Two of the four rotors on a 50 g toy quadcopter turn clockwise, seen from above, and this propeller must lift 12.5 g in hover and about 19 g at 30,000 rpm for some 0.85 mN·m, with 1.4 mN·m as the motor's limit. It is pushed by hand on a plain 1 mm shaft that ends 5 mm above the motor's face; the motor's housing ends 1 mm above that face, the next shafts stand 48 mm away, the guard's struts pass underneath and rise 24 mm from the axis, and the guard's top lies 10.2 mm above the face. It hits furniture and fingers, and users must be able to tell it from the anticlockwise kind. We need 400,000 a year.

PP suits a blade that gets bent and must spring back, and moulding gives the twist for nothing. Two blades of 42 mm diameter leave 6 mm to the next propeller. The pitch is 27 mm and the widest chord about 8 mm.

The blades are about 0.8 mm thick so that the melt fills them. At 30,000 rpm a blade of about 0.08 g, centred some 12 mm out, pulls with 9 to 10 N. On some 3 mm² at the root that is roughly 3 MPa, little for PP.

The shaft goes 3.5 mm into the hub, and three flats set to 0.94 mm grip it over about 3.2 mm of that; the flared mouth takes the rest. They give way more softly than a tight round bore. At 1.4 mN·m they must hold 2.8 N at the shaft's surface, which is to be tested. A shoulder stops the shaft with the hub 0.5 mm above the housing, and a small hole above it lets the air out.

A 0.4 mm pip under each blade marks the clockwise kind by touch.

CAD program (build123d, mm):

```python
"""Propeller CW. The origin is on the shaft's axis at the hub's underside, 1.5 mm above the motor's face, and +Z points up.

MOTOR_Z (the motor's face) and PROP_Z are heights above the floor that the quadcopter stands on."""

import functools
import math
from build123d import *

MOTOR_Z = 29.3
SHAFT_D = 1
SHAFT_OUT = 5
PROP_Z = 30.8  # the hub's underside
PROP_R, PROP_PITCH, PROP_STEEPEST = 21, 27, 35
HUB_D, HUB_H, HUB_VENT = 3.9, 6.3, 0.9
HUB_STEM_D, HUB_NECK_Z = 3.45, 2.5
HUB_BORE, HUB_FLATS, HUB_SEAT = 1.2, SHAFT_D - 0.06, MOTOR_Z + SHAFT_OUT - PROP_Z  # the shaft squeezes three flats and stops on a shoulder
PIP_D, PIP_H, PIP_ROW = 1.4, 0.4, 4  # a pip under the clockwise blades and under their motors' housings says which propeller goes where
BLADE_Z, BLADE_CAMBER = 3.4, 0.035
BLADE_T = 0.78
BLADE = [(1.0, 1.2, 1.3), (3, 1.6, 2.0), (5.5, 2.3, 2.9), (8.5, 3.0, 3.6), (11.5, 3.5, 4.0), (14.5, 3.7, 4.0), (17, 3.5, 3.7),
         (19, 2.8, 2.9), (20.2, 1.9, 2.0), (20.8, 1.0, 1.1), (PROP_R, 0.4, 0.4)]  # radius, leading edge, trailing edge
BLADE_SECTION = [(0, -1), (0.6, -1), (0.92, -0.75), (1, 0), (0.92, 0.75), (0.6, 1), (0, 1), (-0.6, 1), (-0.92, 0.75), (-1, 0), (-0.92, -0.75), (-0.6, -1)]  # in half chords and half thicknesses
UP = (Align.CENTER, Align.CENTER, Align.MIN)


def slope(degrees):
    return math.tan(math.radians(degrees))


def post(x, d, z0, z1, draft=0.0, y=0.0):
    """A round post or hole from z0, where it is d across, to z1; a positive draft narrows it on the way."""
    high, far = abs(z1 - z0), d / 2 - abs(z1 - z0) * slope(draft)
    with BuildPart() as part:
        with Locations((x, y, min(z0, z1))):
            if not draft:
                Cylinder(d / 2, high, align=UP)
            else:
                Cone(*((d / 2, far) if z1 > z0 else (far, d / 2)), high, align=UP)
    return part.part


def blade_rise(r):
    return min(PROP_PITCH / (2 * math.pi * r), slope(PROP_STEEPEST))


def blade_line(r, lead, trail, hand):
    """The blade's middle line at radius r, from the trailing (u = -1) to the leading edge (u = 1), as (y, z)."""
    rise = blade_rise(r)
    return lambda u: (hand * (y := (lead - trail) / 2 + u * (lead + trail) / 2), BLADE_Z + y * rise + BLADE_CAMBER * (lead + trail) * (1 - u * u))


def propeller(hand):
    """Two twisted blades on a domed hub; hand 1 lifts when it turns anticlockwise, seen from above."""
    with BuildPart() as blade:
        for r, lead, trail in BLADE:
            line = blade_line(r, lead, trail, hand)
            half = BLADE_T / 2 * math.hypot(1, blade_rise(r)) * (1 + 0.3 / r)
            with BuildSketch(Plane.YZ.offset(r)):
                with BuildLine():
                    Spline(*[(line(u)[0], line(u)[1] + v * half) for u, v in BLADE_SECTION], periodic=True)
                make_face()
        loft()
        if hand < 0:
            y, z = blade_line(*BLADE[PIP_ROW], hand)(0)
            add(post(BLADE[PIP_ROW][0], PIP_D, z, z - BLADE_T / 2 - PIP_H, 15, y))
    with BuildPart() as part:
        with BuildSketch(Plane.YZ):
            with BuildLine():
                shoulder = (HUB_D / 2, HUB_H - HUB_D / 2 + 0.1)
                crown = TangentArc(shoulder, (HUB_VENT / 2, HUB_H), tangent=(0, 1))
                neck = (HUB_STEM_D / 2 + 0.03, HUB_NECK_Z)
                Polyline(crown @ 1, (0.25, HUB_SEAT), (0.25, 0.5), (HUB_BORE / 2 + 0.15, 0), (HUB_STEM_D / 2, 0), neck, (HUB_D / 2, HUB_NECK_Z + 0.6), shoulder)
            make_face()
        revolve(axis=Axis.Z)
        with PolarLocations(0, 2):
            add(blade.part)
        with BuildSketch():
            Circle(HUB_BORE / 2)
            RegularPolygon(HUB_FLATS / 2, 3, major_radius=False, mode=Mode.INTERSECT)
        extrude(amount=HUB_SEAT, mode=Mode.SUBTRACT)
    return part.part


@functools.cache
def make_propeller_cw():
    return propeller(-1)


result = make_propeller_cw()
```
